- Turns air pressure into push and pull in a bench press: 0.7 MPa on either side, up to 1,962 N.
- Runs at about 200 mm/s in an anodised aluminium barrel of 63 bore.
- The caps' inner faces stand 87 apart. The ram must travel 75 and end on the caps.
- Rod: a ground seat of 13.98 passes through. Two sleeves, 24 outside and 14 inside, clamp the piston from both sides with 10.4 kN. Their outer edges are broken by 0.3, so they bear out to 23.4. Air must not leak along the seat.
- Bought rings: piston seal 57 x 3 and static O-ring 14 x 1.5.
- An acetal guide ring, 60 inside, 62.9 outside and 3 high, keeps metal off the barrel.
- Oil mist in the air.
- One per press, 3,000 a year.

Height is what the stroke leaves over: 87 − 75 = 12 mm. Both grooves have to fit in that, with lands of about 1.5 mm beside them.

The piston is turned from 6061-T6, which is light and quick to cut. Rim, grooves and bore are made in one chucking, so the seal is squeezed evenly all round.

- **Outside 62.4.** This leaves 0.3 to the barrel. The guide ring stands 0.25 proud and touches first.
- **Seal groove, root 57.8.** The 3 mm ring has (63 − 57.8) / 2 = 2.6 mm of room, a squeeze of 13%. The groove is 4.15 wide, so the squeezed rubber can spread.
- **Guide groove, 3.15 wide.** The 3 mm ring stays free to move in it.
- **Recess in the upper face, 16.4 × 2.** It holds the static O-ring against the rod's seat. The sleeve closes it and still bears on 219 mm²: 10,400 / 219 = 47 MPa.

The model, in CadQuery:

```python
"""Piston."""

import cadquery as cq

RING_GROOVE_W, RING_GROOVE_DEPTH = 2, 1.2  # for O-rings of 1.5 cord
CHAMFER = 0.5
BORE = 63
STROKE = 75
BARREL_L = 98
SPIGOT_H = 5.5
PISTON_D, PISTON_H = BORE - 0.6, BARREL_L - 2 * SPIGOT_H - STROKE
PISTON_HOLE, PISTON_GROOVE_W, PISTON_SEAL_Z, PISTON_SEAL_ROOT = 14, 4.15, 3.7, 57.8
WEAR_GROOVE_W = 3.15
WEAR_RING_Z = 8.9
WEAR_RING_ROOT = 60


def groove(inner_d, outer_d, z, width):
    """A ring groove about z, with its middle at z."""
    return (
        cq.Workplane("XY", origin=(0, 0, z - width / 2))
        .circle(outer_d / 2)
        .circle(inner_d / 2)
        .extrude(width)
    )


result = (
    cq.Workplane("XY")
    .circle(PISTON_D / 2)
    .extrude(PISTON_H)
    .edges("%CIRCLE")
    .chamfer(CHAMFER)
    .cut(groove(PISTON_SEAL_ROOT, BORE, PISTON_SEAL_Z, PISTON_GROOVE_W))
    .cut(groove(WEAR_RING_ROOT, BORE, WEAR_RING_Z, WEAR_GROOVE_W))
    .faces(">Z")
    .workplane(origin=(0, 0, PISTON_H))
    .cboreHole(PISTON_HOLE, PISTON_HOLE + 2 * RING_GROOVE_DEPTH, RING_GROOVE_W)  # static O-ring
)
```
